- Purpose: holds the outer ring of a robot's wrist bearing in the left prong of the forearm, and comes out for service to uncover six screws behind it.
- Distances along the bearing's axis from the wrist centre.
- Prong, aluminium: bore 70 H7 from 45 to 52; flat ledge at 52, clear to 92 mm across; M3 threads on a 79 mm circle, at 45° and every 90° from there.
- Bearing 50 × 65 × 7, from 47 to 54. Its inner ring is held on the wrist's 50 mm journal by a retaining compound that lets go for service.
- The hidden screws' heads reach 62.5 mm across and end at 44; they turn with the wrist.
- The prong stands free for 78 mm behind the bearing's axis, and its section modulus there is about 1160 mm³. The wrist's flat side, 96 mm across, lies about 3 mm inside the prong.
- A pulley and belt run outside 61.
- About 800 N radial. Temperature up to 60 °C.
- 300 a year.

Only 2.5 mm of wall fits between a 65 mm bearing and a 70 mm bore, and that thin ring has to keep its press fit when warm. Over 40 K, aluminium would open by 65 × 40 × 11 × 10⁻⁶ = 0.029 mm more than the bearing, which is all of the 0.025 mm press. Steel grows with the bearing, so I turn the ring from 42CrMo4 tube and blacken it.

A 2 mm lip at the inner end, open to 61 mm, stops the outer ring at 47. The turning screw heads pass 1 mm behind it. The outside is a 0.03 mm slip fit in the prong, and a flange 88 across and 4 thick sits on the ledge with four M3 screws.

A ring that fits this closely won't pull out by hand. Two M4 threads in the flange, between the screws, jack it off the ledge with the bearing inside. They also have to break the compound under the inner ring: at about 6 N/mm², for one of medium strength, it holds π × 50 × 7 × 6 = 6600 N, or 3300 N a screw. That pull goes through the balls and can dent their races, so a new bearing goes in each time. The screws push just as hard on the prong, and alone it would bend under 6600 × 78 = 515,000 N mm: 440 N/mm², in cast aluminium that yields at about 200. So before they are turned, steel shims must fill the gap between prong and wrist under both screws, and lead the force straight into the wrist.

The part in FreeCAD (millimetres):

```python
"""Bearing retainer."""

import math
import FreeCAD as App
import Part
from FreeCAD import Vector


def circle_of(pcd, count, start=0, centre=(0, 0)):
    turns = [math.radians(start + 360 * k / count) for k in range(count)]
    return [(centre[0] + pcd / 2 * math.cos(t), centre[1] + pcd / 2 * math.sin(t)) for t in turns]


LEAD = 0.5  # lead-in chamfer of seats
SLIP = 0.03  # clearance of a pilot, taken off the shaft
PRESS = 0.025  # a bearing's seat is bored so much under its outer ring: N7
CLEAR = {3: 3.4, 4: 4.5, 5: 5.5, 6: 6.6}
WRIST_BEARING = (50, 65, 7)
FORK_Y, LEDGE_Y = 45, 52
RETAINER_D, RETAINER_FLANGE, RETAINER_PCD, RETAINER_LIP = 70, (88, 4), 79, 2  # a cartridge round the wrist bearing
RETAINER_SCREWS, RETAINER_JACKS = circle_of(RETAINER_PCD, 4, 45), circle_of(RETAINER_PCD, 2)
WRIST_BEARING_Y = FORK_Y + RETAINER_LIP


def drilled(level, depth, spots, d):
    return [Part.makeCylinder(d / 2, depth + 1.5, Vector(x, y, level - depth)) for x, y in spots]


def broken(r, z, dr, dz, by=LEAD):
    """A chamfered corner, entered along z and left along r; swap the pair for the other way round."""
    return [(r, z + dz * by), (r + dr * by, z)]


def pilot_r(seat_d):
    """Radius of what slides into a seat."""
    return (seat_d - SLIP) / 2


def turned(corners, cuts):
    points = [Vector(r, 0, z) for r, z in corners]
    face = Part.Face(Part.makePolygon(points + points[:1]))
    return face.revolve(Vector(0, 0, 0), Vector(0, 0, 1), 360).cut(cuts)


def bearing_retainer_shape():
    (flange, thick), r, seat_r = RETAINER_FLANGE, pilot_r(RETAINER_D), (WRIST_BEARING[1] - PRESS) / 2
    top, lip = LEDGE_Y + thick, WRIST_BEARING[1] / 2 - 2
    corners = [
        (lip, FORK_Y),
        *broken(r, FORK_Y, -1, 1)[::-1],
        (r, LEDGE_Y),
        (flange / 2, LEDGE_Y),
        *broken(flange / 2, top, -1, -1),
        *broken(seat_r, top, 1, -1)[::-1],
        (seat_r, WRIST_BEARING_Y),
        (lip, WRIST_BEARING_Y),
    ]
    screws = drilled(top, thick + 0.5, RETAINER_SCREWS, CLEAR[3])
    jacking_holes = drilled(top, thick + 1.6, RETAINER_JACKS, 4)
    return corners, screws + jacking_holes


result = turned(*bearing_retainer_shape())
Part.show(result)
```
